Design the right wall of the cabinet of a wet bench machine. Take the middle of its lower outer edge as datum, with x running to the rear.

- Front and rear walls bring their own 45 degree corner strips, which begin at x ±212.
- All top shoulders are bevelled 26 × 26; the top is at z 267. A foam gasket lies under it, 28.5 to 34.5 in from the outer face.
- M4 screws come up through the base at x −170, 0 and 170, 11.5 in from the outer face. An M4 earth stud goes at x 195 on the same line.
- A bought snap-in handle needs a cut-out of 93 × 33 at z 196. It carries half the machine, about 155 N.
- A key must reach a lock behind the wall at x −174, z 227. A bought plug for a hole of 10 closes the way.

Hands and splashes of dilute ammonia reach the outside, which is on show. Yearly need: 40.

All the interfaces lie on one wall, one shoulder and two flanges, so a single folded sheet does it: 304, 1.5 thick, laser-cut and bent, then welded and polished with its neighbours.

The lower flange is 18 wide and takes three clinch nuts in holes of 5.4, so no screw shows from the side. The earth stud has a hole of 4 in the same flange. At the top, a 9 wide rim reaches from 26 to 35 in and covers the gasket. The rim's ends are mitred to meet the front and rear walls.

The wall is 422.6 long, 0.7 short of each corner strip, so that inner edges touch and leave a groove for the weld. The handle's pull bears on the cut-out's upper edge: 155 N over 93 × 1.5 mm is 1.1 MPa. Edges that hands can find, the key hole's included, are broken 0.3 by brush.

The part in build123d (millimetres):

```python
"""Right side panel."""

from math import radians, sqrt, tan
from build123d import *

BACK = (0, 1, 0)
WIDTH, HEIGHT, BEVEL = 476, 267, 26
HALF = WIDTH / 2
CABINET_Z = 43  # from the feet's soles to the wall's lower edge
SHEET, BEND_R = 1.5, 1.5
EDGE_BREAK = 0.3  # on cut edges of sheet that is too large to tumble
RIM, SILL = 9, 18  # flanges at the top and the bottom
SEAM = 0.7  # a welded edge stands back so far from the corner, so that the inner edges meet
FACET_SEAM = 0.3
SILL_HOLES, SILL_HOLE_IN = (-170, 0, 170), 11.5
HANDLE_Z = 196
HANDLE_CUT = (93, 33)
RELEASE_HOLE = 10  # in the right wall, for the key that frees the cover's lock
DECK_TOP = 302
DECK_T = 10
DECK_Z = DECK_TOP - DECK_T
LOCK_AT = (162, -138)
RELEASE_AT = (-36, -22)
STUD_D = 4
SILL_BOND_AT = (195, SILL_HOLE_IN)
CLINCH = {3: (4.2, 6.3, 1.5), 4: (5.4, 7.9, 2), 8: (10.5, 12.7, 5.5)}  # hole, body, height
STANDING = (Align.CENTER, Align.CENTER, Align.MIN)
CUT = Mode.SUBTRACT


def facing(at, way):
    """The place whose z axis points that way."""
    return Location(Plane(at, z_dir=way))


def disc(d, z0, z1, at=((0, 0),), mode=Mode.ADD):
    with Locations(*[(x, y, z0) for x, y in at]):
        Cylinder(d / 2, z1 - z0, align=STANDING, mode=mode)


def bore(d, z0, z1, at=((0, 0),)):
    disc(d, z0, z1, at, CUT)


def peg(d, length, way, *starts, mode=Mode.ADD):
    with Locations(*[facing(start, way) for start in starts]):
        Cylinder(d / 2, length, align=STANDING, mode=mode)


def drill(d, depth, way, *starts):
    peg(d, depth, way, *starts, mode=CUT)


def pad(w, h, r, z0, z1, at=((0, 0),), mode=Mode.ADD, plane=Plane.XY):
    """A prism with round corners; an obround if r is half of its narrow side."""
    with BuildSketch(plane.offset(z0)) as outline:
        with Locations(*at):
            if 2 * r < min(w, h):
                RectangleRounded(w, h, r)
            else:
                SlotOverall(max(w, h), min(w, h), rotation=0 if w > h else 90)
    extrude(outline.sketch, z1 - z0, mode=mode)


def prism(corners, z0, z1, plane=Plane.XY, mode=Mode.ADD):
    with BuildSketch(plane.offset(z0)) as outline:
        Polygon(*corners, align=None)
    extrude(outline.sketch, z1 - z0, dir=plane.z_dir, mode=mode)


def setback(angle):
    """From the corner of a bend's outer faces to where its radius begins."""
    return (BEND_R + SHEET) * tan(radians(angle / 2))


def folded(corners, z0, z1, plane):
    """Bent sheet whose outer face runs through the corners, turning right at each."""
    outer = [Vector(*corner) for corner in corners]
    normals = [(b - a).normalized().rotate(Axis.Z, -90) for a, b in zip(outer, outer[1:])]
    inner = [p + (m + n) * (SHEET / (1 + m.dot(n))) for p, m, n in zip(outer, normals[:1] + normals, normals + normals[-1:])]
    with BuildSketch(plane.offset(z0)) as section:
        Polygon(*inner, *outer[::-1], align=None)
        for line, radius in ((outer, BEND_R + SHEET), (inner, BEND_R)):
            fillet([section.vertices().sort_by_distance(p)[0] for p in line[1:-1]], radius)
    extrude(section.sketch, z1 - z0, dir=plane.z_dir)


def deburred(blank, *holes):
    """The panel with its edges broken on the outside: round its outline, and at the holes of those diameters."""
    with BuildPart() as panel:
        add(blank)
        borders = {face: face.outer_wire().edges() for face in panel.faces()}
        skin = [panel.faces().filter_by_position(Axis.Y, -0.1, 0.1).sort_by(SortBy.AREA)[-1]]
        for face in skin:  # on round the bends
            for edge in borders[face]:
                skin += [other for other, border in borders.items()
                         if edge in border and other not in skin and other.normal_at(edge @ 0.5).get_angle(face.normal_at(edge @ 0.5)) < 1]
        edges = [edge for face in skin for edge in borders[face]]
        outline = ShapeList(edge for edge in edges if edges.count(edge) == 1 and edge.length > RIM)
        rims = [edge for edge in skin[0].edges() if edge.is_closed and round(2 * edge.radius, 2) in holes]
        if rounds := outline.filter_by(GeomType.CIRCLE) + rims:
            chamfer(rounds, EDGE_BREAK)  # here the key hole's rim alone; the handle covers its cut-out's edges
        for face in skin:
            for edge in outline.filter_by(GeomType.LINE):
                if edge in borders[face] and panel.part.is_inside(edge.center(), 0.01):
                    with Locations(Plane(edge.center(), x_dir=face.normal_at(edge.center()), z_dir=edge.tangent_at())):
                        Box(EDGE_BREAK * sqrt(2), EDGE_BREAK * sqrt(2), edge.length, rotation=(0, 0, 45), mode=CUT)
    return panel.part


def wall_section(sill):
    return [(SILL, 0)] * sill + [(0, 0), (0, HEIGHT - BEVEL), (BEVEL, HEIGHT), (BEVEL + RIM, HEIGHT)]


def wall(half_width, sill=True, gap=0):
    """Wall, shoulder and mitred rim."""
    folded(wall_section(sill), -half_width, half_width, Plane.YZ)
    start, end, below = BEVEL + setback(45), BEVEL + RIM, setback(45) / sqrt(2)
    top_bend = [(BEVEL - below + y, HEIGHT - below + z) for y, z in ((-2, 2), (2, -2), (RIM, -2), (RIM, 2))]
    for side in (-1, 1):
        prism([(side * (HALF - start - gap), start), (side * (HALF - end - gap), end), (side * HALF, end), (side * HALF, start)], HEIGHT - 3, HEIGHT, mode=CUT)
        if gap:
            prism(top_bend, *sorted((side * (HALF - start - gap), side * HALF)), Plane.YZ, CUT)
    if sill:
        bore(CLINCH[4][0], 0, SHEET, [(x, SILL_HOLE_IN) for x in SILL_HOLES])


def side_blank():
    with BuildPart() as panel:
        wall(HALF - BEVEL - SEAM, gap=FACET_SEAM)
        pad(*HANDLE_CUT, 1, -SHEET, 0, [(0, HANDLE_Z)], CUT, Plane.XZ)
    return panel.part


RELEASE_HOLE_AT = (LOCK_AT[1] + RELEASE_AT[0], DECK_Z + RELEASE_AT[1] - CABINET_Z)


def right_side_blank():
    plain = side_blank()
    with BuildPart() as panel:
        add(plain)
        bore(STUD_D, 0, SHEET, [SILL_BOND_AT])
        drill(RELEASE_HOLE, SHEET, BACK, (RELEASE_HOLE_AT[0], 0, RELEASE_HOLE_AT[1]))
    return panel.part


result = deburred(right_side_blank(), RELEASE_HOLE)
```
